On a robot arm's drive, a long belt pulley sticks out from a mounting plate, and its outer end needs a bearing so that the belt, pulling up to 1.42 kN, does not bend the gearbox shaft. From the pulley's axis, two 12 mm roller pins with M6 threads in their ends stand at 26 mm to each side and 39 mm below, and their bearings' inner rings (12 x 17.1 mm) end 49 mm from the plate; two 16 mm posts for M6 screws stand at 30 mm to each side and 26 mm above, 51 mm high. The pulley's end carries a 6002 bearing (32 mm outside, 9 mm wide) between 51.5 and 60.5 mm from the plate, and a cover begins at 70 mm; 400 are needed a year.

Tying the bearing to both pins and both posts gives it four feet, and steadies the pins' free ends too. A flat plate does this, milled from 6061, 10 mm thick, so that it spans 51 to 61 mm and covers the bearing's whole width. M6 heads on it end at 67 mm, inside the cover.

The bearing's seat is 32.015 mm and has no shoulder. The gearbox already locates the shaft lengthways, so this bearing must be free to float. The M6 holes are 6.6 mm: the bridge first centres itself on the bearing and is then tightened, which spares the shaft from any error in the plate's hole positions.

At the pins, bosses of 16 mm stand 2 mm proud. They press only on the inner rings and keep the plate off the turning rollers. The post screws are sunk by 4 mm. The outline is a near-rectangle with 10 mm corners round the four screws.

CAD program (CadQuery, mm):

```python
"""Vertical bridge.

The origin lies on the pulley's axis; z = 0 is the bridge's underside, 51 mm from the mounting plate, and z points away from that plate.
"""

import cadquery as cq

CLEARANCE = {3: 3.4, 4: 4.5, 5: 5.5, 6: 6.6, 8: 9, 10: 11, 12: 13.5, 16: 18}
COUNTERBORE = {4: 7.5, 5: 9.5, 6: 11, 8: 14.5}
LEAD_IN = 0.5
SLIP = 0.015  # play of the ring that stands
B6002_OUTSIDE = 32
B6001_BORE = 12
BACKING = 1.6
WRAP_RADIUS = 20  # runs on the belt's back, and bears 2.5 kN at the motor's peak torque
WRAP_SPAN = 26
BRIDGE_T = 10
BRIDGE_BOSS = 2
BRIDGE_SUNK = 4
BRIDGE_POSTS = [(-30, 26), (30, 26)]
MOTOR_V = 132
BELT_V = 71.4  # the drive belt's tooth land
LIFT_WRAP = MOTOR_V - (BELT_V + BACKING + WRAP_RADIUS)


def wrap_pins(height):
    """From the axis of their pulley."""
    return [(-WRAP_SPAN, -height), (WRAP_SPAN, -height)]


height = LIFT_WRAP

post, pins = BRIDGE_POSTS[1], wrap_pins(height)
side = [(WRAP_SPAN + 10, -height - 10), (post[0] + 10, post[1] + 10)]

plate = (
    cq.Workplane("XY")
    .polyline(side + [(-x, y) for x, y in reversed(side)])
    .close()
    .extrude(BRIDGE_T)
    .edges("|Z")
    .fillet(10)
)

# Bored seat with a lead-in
plate = (
    plate.faces(">Z")
    .workplane(origin=(0, 0, 0))
    .hole(B6002_OUTSIDE + SLIP)
    .faces("<Z")
    .edges(cq.selectors.RadiusNthSelector(-1))
    .chamfer(LEAD_IN)
)

bosses = (
    cq.Workplane("XY")
    .pushPoints(pins)
    .circle((B6001_BORE + 4) / 2)
    .extrude(-BRIDGE_BOSS)
)

# Clearance holes, counterbored if the heads are sunk
plate = (
    plate.union(bosses)
    .faces(">Z")
    .workplane(origin=(0, 0, 0))
    .pushPoints(pins)
    .hole(CLEARANCE[6])
    .faces(">Z")
    .workplane(origin=(0, 0, 0))
    .pushPoints(BRIDGE_POSTS)
    .cboreHole(CLEARANCE[6], COUNTERBORE[6], BRIDGE_SUNK)
)

result = plate
```
